- Wing mirror for a wooden display car, one on each side of the cockpit; 10,000 a year.
- Datum: the centre of its hole in the deck, x outboard, z up from the deck's top face.
- The hole is 3 mm wide across the car and 3.1 mm long fore and aft, through a deck 3 mm thick.
- The cockpit opening begins 5 mm inboard.
- The mirror's face looks fore and aft and should reach outboard.
- Knock: 10 N from front or rear, at the middle of the face.
- Added last, by a child's fingers; the same piece should serve both sides.

A knock of 10 N on so small a piece decides the grain and the height. The mirror is laser cut from 3 mm poplar plywood, with the face grain up the stem.

A peg 3.1 mm wide presses into the 3 mm hole. Above it, a cross foot of 8 x 1.5 mm stops on the deck and squares the mirror up; it reaches 4 mm inboard, short of the cockpit. A 3 x 3 mm stem carries a head of 10 x 4.5 mm with one rounded corner, set to one side so that it points outboard. Turned round, the flat piece fits the other side.

The total height is only 8.5 mm, which keeps the lever short. At deck level, 10 N x 6.25 mm / 4.65 mm³ = 13 MPa of bending. The offset head also twists the stem: 10 N x 3.5 mm gives about 6 MPa, near poplar's limit and to be tested.

CAD program (CadQuery, mm):

```python
"""Mirror, drawn flat as it lies on the laser: x outboard, y up from the deck's top face, z through the thickness.

The origin lies on one face of the sheet; the centre of the deck's hole is at z = T / 2.
"""

import cadquery as cq

T = 3  # the sheet's thickness, and the peg's length through the deck: set it to the measured batch of sheet
GRIP = 0.1
LEAD_W, LEAD_L = 0.4, 0.6  # the lead-in on both corners of the peg
PEG = 3
MIRROR_H, MIRROR_HEAD, MIRROR_R, MIRROR_FOOT = 8.5, (10, 4.5), 3.5, (8, 1.5)
LOW_MIDDLE = (True, False, False)


def tab(width, length=T):
    """A tab that stands down from the origin and ends in a lead-in."""
    half, tip, ramp = width / 2, width / 2 - LEAD_W, length - LEAD_L
    return (
        cq.Workplane("XY")
        .polyline([(-half, 0), (half, 0), (half, -ramp), (tip, -length), (-tip, -length), (-half, -ramp)])
        .close()
        .extrude(T)
    )


head = (
    cq.Workplane("XY")
    .box(*MIRROR_HEAD, T, centered=False)
    .edges("|Z")
    .edges(">X and >Y")
    .fillet(MIRROR_R)
    .translate((-PEG / 2, MIRROR_H - MIRROR_HEAD[1], 0))
)

wing_mirror = (
    cq.Workplane("XY")
    .box(PEG, MIRROR_H, T, centered=LOW_MIDDLE)
    .union(head)
    .union(cq.Workplane("XY").box(*MIRROR_FOOT, T, centered=LOW_MIDDLE))
    .union(tab(PEG + GRIP))
)

result = wing_mirror
```
